Under a drone's granule spreader a vaned disc spins at 1,200 rpm. It needs a guard that keeps bouncing granules from flying up toward the rotors, and hands and crop off the vanes from above.

Datum: the disc's axis at ground level, z up.

- Disc: 270 mm across, vanes from z 35 to 50. Granules leave its rim level, at about 21 m/s (17 m/s along the rim and some 12 m/s outward), and must get out freely.
- Chute above it: round, 126 mm outside and 120 mm inside at its lower end, z 100, widening upward by 2.5° a side.
- M3 inserts in the chute at z 107, at 45°, 135°, 225° and 315°.
- Knocks from stubble, hosing, fertiliser.
- 3,000 a year.

The guard is a cone falling at about 26° from the chute to a rim 304 mm across. The rim lies 17 mm outside the disc, so a granule that bounces up meets plastic and not open air. Its lower edge is at z 52, 2 mm above the vanes, so the level stream passes under it.

A collar 14 mm high slips over the chute's end with about 0.6 mm of play and takes the four M3 screws. A small inward lip under the collar meets the chute's lower edge, which sets the height and covers that edge.

The wall is about 2.6 mm in glass-filled nylon. Sixteen ribs, 2 mm thick at the foot, run down the outside and stiffen the wide rim against stubble, while the inside stays smooth for the granules. Cone, collar and ribs all release along the axis, so the mould needs no slides. Beside the collar the ribs' flanks run 17 mm along the draw, where straight ones would scuff, so they have 0.5° of draft a side. This thins the ribs to 1.7 mm at the collar's top and leaves them their full thickness along the cone. The screw holes are drilled.

The part in FreeCAD (millimetres):

```python
"""Spreader cone."""

import math

import FreeCAD as App
import Part
from FreeCAD import Vector

Z = Vector(0, 0, 1)
CLEAR = {3: 3.4, 4: 4.5, 5: 5.5, 6: 6.6, 8: 9.0}
CHUTE_R, CHUTE_Z, CONE_R, CONE_Z, CONE_RIBS, CONE_SCREW_Z = 63, 100, 152, 52, 16, 107


def polar(r, degrees):
    return r * math.cos(math.radians(degrees)), r * math.sin(math.radians(degrees))


def outline(points):
    """The face of a closed polygon."""
    return Part.Face(Part.makePolygon([*points, points[0]]))


def spun(profile):
    """A profile of (radius, height) revolved about z."""
    return outline([Vector(x, 0, z) for x, z in profile]).revolve(Vector(0, 0, 0), Z, 360)


def radial_holes(r, z, d, depth, angles=(90, 270)):
    return [Part.makeCylinder(d / 2, depth, Vector(*polar(r, a), z), Vector(*polar(-1, a), 0)) for a in angles]


CONE_ANGLES = (45, 135, 225, 315)
CONE_HOLES = radial_holes(CHUTE_R + 5, CONE_SCREW_Z, CLEAR[3], 6, CONE_ANGLES)


def cone_moulding():
    r, top = CHUTE_R + 0.55, CHUTE_Z + 14
    profile = [(r + 3, CHUTE_Z - 5), (r + 3, top - 1), (r + 5, top - 1), (r + 6, CHUTE_Z - 2), (CONE_R - 1.5, CONE_Z + 5.5), (CONE_R - 1, CONE_Z + 1.5)]
    rib = outline([Vector(x, -2, z) for x, z in profile]).extrude(Vector(0, 4, 0))

    # a wedge laid down the cone's slope gives the flanks 0.5 degrees of draft a side
    slope = Vector(2, 0, -1).normalize()
    up = slope.cross(Vector(0, 1, 0))
    start = Vector(CONE_R, 0, CONE_Z) - slope * CONE_R
    section = [(-1, 0), (1, 0), (0.82, 18), (-0.82, 18)]
    wedge = outline([start + Vector(0, x, 0) + up * y for x, y in section]).extrude(slope * (2 * CONE_R))
    rib = rib.common(wedge)

    cone = spun([(r + 0.75, top), (r + 3.4, top), (r + 3.7, CHUTE_Z - 3.5), (CONE_R, CONE_Z + 2.5), (CONE_R, CONE_Z), (CONE_R - 1, CONE_Z), (r + 2, CHUTE_Z - 5.5), (r - 3, CHUTE_Z - 2.5),
                 (r - 3, CHUTE_Z), (r, CHUTE_Z)])
    ribs = [rib.rotated(Vector(0, 0, 0), Z, 5 + i * 360 / CONE_RIBS) for i in range(CONE_RIBS)]
    return cone.multiFuse(ribs).removeSplitter()


blank = cone_moulding()
holes = CONE_HOLES

result = blank.cut(holes)
Part.show(result)
```
